- Needed: 1,500 a year, for a mesh stretcher with an air cylinder lying on a channel-shaped steel beam.
- This part closes the beam's rear end and steadies the back of the cylinder. It must not hold the cylinder lengthwise, since cylinders may be up to 2.7 mm longer than nominal.
- Beam end: 75 mm wide, 35 mm high, 2 mm sheet, welded. Datum: the beam's top face.
- Cylinder axis: 33.5 mm above the datum. The cap's face stands 3 mm ahead of this part. A 40 mm collar projects 4 mm from the cap.
- The cap has M8 threads on a 46.5 mm square; the lower two lie 10.25 mm above the datum. M8 pegs screwed into them reach back through this part.
- Load: about 145 N vertically, shared by the two pegs.

The load is small and only vertical, so one flat plate does both jobs. It is 2 mm S355, laser-cut, welded across the channel's end and powder-coated with the base.

It is 75 mm wide, like the beam, and runs from 35 mm below the beam's top to 30 mm above. The cylinder's collar reaches 1 mm into the plate's thickness, so a 42 mm saddle, open at the top, clears it.

Two 9 mm holes take the M8 pegs. The pegs slide in them, so a longer cylinder grows backward into the 3 mm gap without straining anything. Each peg presses with about 73 N on 8 × 2 mm of hole wall, or 4.5 MPa, so thicker sheet would gain nothing.

The part in FreeCAD (millimetres):

```python
"""Rear plate."""

import FreeCAD as App
import Part
from FreeCAD import Vector

BEAM_W = 75
BEAM_REAR_H = 35
BEAM_T = 2
REAR_PLATE_H = 30
SADDLE_D = 42
CYL_Z = 33.5
TIE_SQUARE = 46.5
MOUNT_CLEAR = 9
width = BEAM_W
bottom = -BEAM_REAR_H
top = REAR_PLATE_H
corner = 3
thickness = BEAM_T

X_AXIS = Vector(1, 0, 0)

plate = Part.makeBox(thickness, width, top - bottom, Vector(0, -width / 2, bottom))
top_corners = [
    e for e in plate.Edges
    if e.BoundBox.ZMin > top - 0.01 and e.BoundBox.YLength < 0.01
]
plate = plate.makeFillet(corner, top_corners)

saddle = Part.makeCylinder(SADDLE_D / 2, thickness, Vector(0, 0, CYL_Z), X_AXIS)

mounts = [
    Part.makeCylinder(
        MOUNT_CLEAR / 2, thickness, Vector(0, y, CYL_Z - TIE_SQUARE / 2), X_AXIS
    )
    for y in (-TIE_SQUARE / 2, TIE_SQUARE / 2)
]

result = plate.cut([saddle] + mounts)
Part.show(result)
```
